Labs fill these vial holders at a desk and then place them on a sampler's deck. Datum: the middle of the holder's front foot; x right, y rear, z up from the deck.

- 36 vials each, 22.4 to 23.1 mm across, 47 to 79 mm high, up to 50 g, with 20.6 mm caps.
- A gripper 28.5 mm wide (x) and 34 deep (y) comes down between neighbouring caps. It reaches y 6 to 456. Its tips come within 35 mm of a short vial's foot. Its four fingers are 6 mm thick with their rubber pads, and swing on 4 mm cranks about axes at x ±10.6, y ±10.6 from its middle.
- Holders stand side by side every 85 mm.
- Two 6 mm pins with cone tips stand 14 mm high at x ±32, y 11.
- A plate at y 437 to 439 has a 6.3 mm hole at x 0, z 12.
- A lamp, 12 mm across and 4 high, stands at x 0, y 13 and must be seen from the front.
- One hand lifts it out; it needs a place for a written label.
- Solvent spills happen. 2,400 a year.

Thirty-six equal pockets and 2,400 pieces a year pay for a mould. Glass-filled PBT stands solvents and keeps its size.

Three columns at 26.2 mm and twelve rows at 34.5 mm fit a body 84.4 × 436 mm, with 0.6 mm between neighbours. Caps two columns apart leave 52.4 − 20.6 = 31.8 mm for the 28.5 mm gripper. Its fingers have less room, and they set the columns. As they close on a short vial, one passes a tall neighbour at √(15.6² + 10.6²) − 4 − 3 = 11.9 mm from that vial's middle, and a 23.1 mm vial takes 11.55 mm, which leaves 0.3 mm free. A neighbour can stand (23.5 − 23.1) / 2 = 0.2 mm off the middle of its well, which leaves 0.1 mm; a pad that still touches it only slides it back. With columns at 25.5 mm the finger would pass at 11.3 mm, overlap the neighbour by 0.3 mm and push it. At 26.2 mm the outer wells still stand 0.9 mm clear of the side bands. The height of 28 mm holds a vial 25 mm deep and stays 10 mm below the gripper's tips.

Wells taper from 24 to 23.5 mm and have a chamfered mouth and a 3.2 mm drain. They are thin tubes tied by webs, not a solid block, so the plastic cools quickly. It doesn't cool evenly: the webs between the wells of a row are up to 2.8 mm thick beside 1.2 mm walls, and can sink. They are only 6 mm wide, because 13 mm would make them 4 mm thick. At 2.8 mm they are still over twice as thick as the walls, so the wells of the first mouldings must be gauged for sinks. Below a 6 mm band the sides are open, but the closed tubes hide the vials there; only what stands above the holder can be seen.

A tapered peg at the rear enters the plate's hole first. Then the front drops over the pins, whose sockets open to about 9 mm at the mouth. An arch in the front wall gives a finger hold and shows the lamp. Above it are a grip rib and a 72 × 14 mm label recess.

CAD program (build123d, mm):

```python
"""Rack. Its origin is the middle of its front foot."""

from build123d import *

DRAFT = 0.6
RACK_W, RACK_L, RACK_H, RACK_WALL, ARCH_R = 84.4, 436, 28, 1.6, 15
WELL_D, WELL_PITCH, WELL_FIRST, WELL_ROWS, WELL_FLOOR = 24, (26.2, 34.5), 39, 12, 3  # the gripper's fingers set the columns' pitch
RACK_PIN = (32, 11)
RACK_PIN_D = 6
RACK_LEAD_IN = 1.5
PEG_D = 6
PEG_L = 8
PEG_Z = 12
RACK_BAND, RACK_RIB = 6, (60, 20, 22, 1)  # depth of the side's band; length, foot, top and height of the grip rib
LABEL_W = 72
LABEL_D = 14
LABEL_Y = 13
LABEL_T = 0.4
WELLS = [(c * WELL_PITCH[0], WELL_FIRST + r * WELL_PITCH[1]) for r in range(WELL_ROWS) for c in (-1, 0, 1)]


def facing(at, way, x_dir=None):
    return Location(Plane(origin=at, x_dir=x_dir, z_dir=way))


UP = (0, 0, 1)
DOWN = (0, 0, -1)
REAR = (0, 1, 0)
CUT = Mode.SUBTRACT


def block(x0, x1, y0, y1, z0, z1, mode=Mode.ADD):
    with Locations(((x0 + x1) / 2, (y0 + y1) / 2, (z0 + z1) / 2)):
        Box(abs(x1 - x0), abs(y1 - y0), abs(z1 - z0), mode=mode)


def rods(points, way, d, length, mode=Mode.ADD, end_d=None):
    """Cylinders from each point along way; with end_d, drafted cones."""
    with Locations(*[facing(p, way) for p in points]):
        if end_d:
            Cone(d / 2, end_d / 2, length, align=(Align.CENTER, Align.CENTER, Align.MIN), mode=mode)
        else:
            Cylinder(d / 2, length, align=(Align.CENTER, Align.CENTER, Align.MIN), mode=mode)


def outline(points, inset=0, radius=0):
    with BuildSketch() as face:
        Polygon(*points, align=None)
        if inset:
            offset(amount=-inset, kind=Kind.INTERSECTION)
        if radius:
            fillet(face.vertices(), radius)
    return face.sketch


def box_outline(u0, u1, v0, v1, inset=0, radius=0):
    return outline([(u0 + inset, v0 + inset), (u1 - inset, v0 + inset), (u1 - inset, v1 - inset), (u0 + inset, v1 - inset)], radius=radius)


def prism(plane, sketch, start, end, mode=Mode.ADD, taper=0):
    """The sketch drawn from start to end along x (Plane.YZ), y (Plane.XZ) or the plane's normal; it narrows toward end."""
    way = Vector(REAR) if plane == Plane.XZ else plane.z_dir
    towards = way if end > start else -way
    faces = [face.moved(Location(way * start) * Location(plane)) for face in sketch.faces()]
    return extrude([face if face.normal_at().dot(towards) > 0 else -face for face in faces], abs(end - start), taper=taper, mode=mode)


def slots(plane, centres, w, h, start, end, radius=0):
    with BuildSketch() as field:
        with Locations(*centres):
            RectangleRounded(w, h, radius) if radius else Rectangle(w, h)
    prism(plane, field.sketch, start, end, CUT)


def lathe_body(points):
    """The solid whose half section about z runs through the (radius, z) points."""
    with BuildPart() as body:
        with BuildSketch(Plane.XZ):
            Polygon(*points, align=None)
        revolve(axis=Axis.Z)
    return body.part


def rack_body(inset):
    with BuildPart() as body:
        prism(Plane.XY, box_outline(-RACK_W / 2, RACK_W / 2, 0, RACK_L, inset, 3 - inset), 0, RACK_H - inset, taper=DRAFT)
    return body.part


top, under, (first, last) = RACK_H - RACK_WALL, WELL_FLOOR - RACK_WALL, (WELLS[0][1], WELLS[-1][1])
with BuildPart() as rack:
    add(rack_body(0))
    add(rack_body(RACK_WALL), mode=CUT)
    prism(Plane.XY, box_outline(-RACK_W, RACK_W, first - 6, last + 6), 0, RACK_H - RACK_BAND, CUT, taper=DRAFT)  # the wells show under the sides' bands
    rods([(*p, under) for p in WELLS], UP, WELL_D + 1.8, top - under, end_d=WELL_D + 2.4)
    for _, y in WELLS[::3]:  # webs between the wells of a row, narrow so that they sink less
        prism(Plane.XY, box_outline(-WELL_PITCH[0], WELL_PITCH[0], y - 3, y + 3), top, under, taper=DRAFT)
    for x in (-WELL_PITCH[0], WELL_PITCH[0]):  # and from row to row
        prism(Plane.XY, box_outline(x - 0.9, x + 0.9, first, last), top, under, taper=DRAFT)
    with Locations(*[(*p, 0) for p in WELLS]):
        add(lathe_body([(0, 0), (1.6, 0), (1.6, WELL_FLOOR), (WELL_D / 2 - 0.25, WELL_FLOOR), (WELL_D / 2, RACK_H - RACK_LEAD_IN), (WELL_D / 2 + RACK_LEAD_IN, RACK_H), (0, RACK_H)]), mode=CUT)
    rods([(0, -1, -1)], REAR, 2 * ARCH_R, 5, CUT)  # finger hold
    long, low, high, out = RACK_RIB
    block(-long / 2, long / 2, -out, 1, low, high)
    slots(Plane.XY, [(0, LABEL_Y)], LABEL_W, LABEL_D, RACK_H - LABEL_T, RACK_H, 1)
    rods([(x * (RACK_W / 2 - 3), y, RACK_H) for x in (-1, 1) for y in (3, RACK_L - 3)], UP, 3.6, 0.8, end_d=3.2)  # corner lugs
    rods([(x * WELL_PITCH[0] / 2, first + row * WELL_PITCH[1], RACK_H) for x in (-1, 1) for row in (3.5, 7.5)], DOWN, 7, 0.3, CUT)  # round seats
    sockets = [(s * RACK_PIN[0], RACK_PIN[1], 0) for s in (-1, 1)]
    rods(sockets, UP, 10.2, top, end_d=10.7)
    rods(sockets, UP, RACK_PIN_D + 0.45, top - 1, CUT, end_d=RACK_PIN_D)
    rods(sockets, UP, RACK_PIN_D + 0.4 + 2 * RACK_LEAD_IN, RACK_LEAD_IN + 0.2, CUT, end_d=RACK_PIN_D)
    rods([(0, RACK_L - 1, PEG_Z)], REAR, PEG_D + 0.1, 5, end_d=PEG_D)
    rods([(0, RACK_L + 4, PEG_Z)], REAR, PEG_D, PEG_L - 4, end_d=2.5)

result = rack.part
```
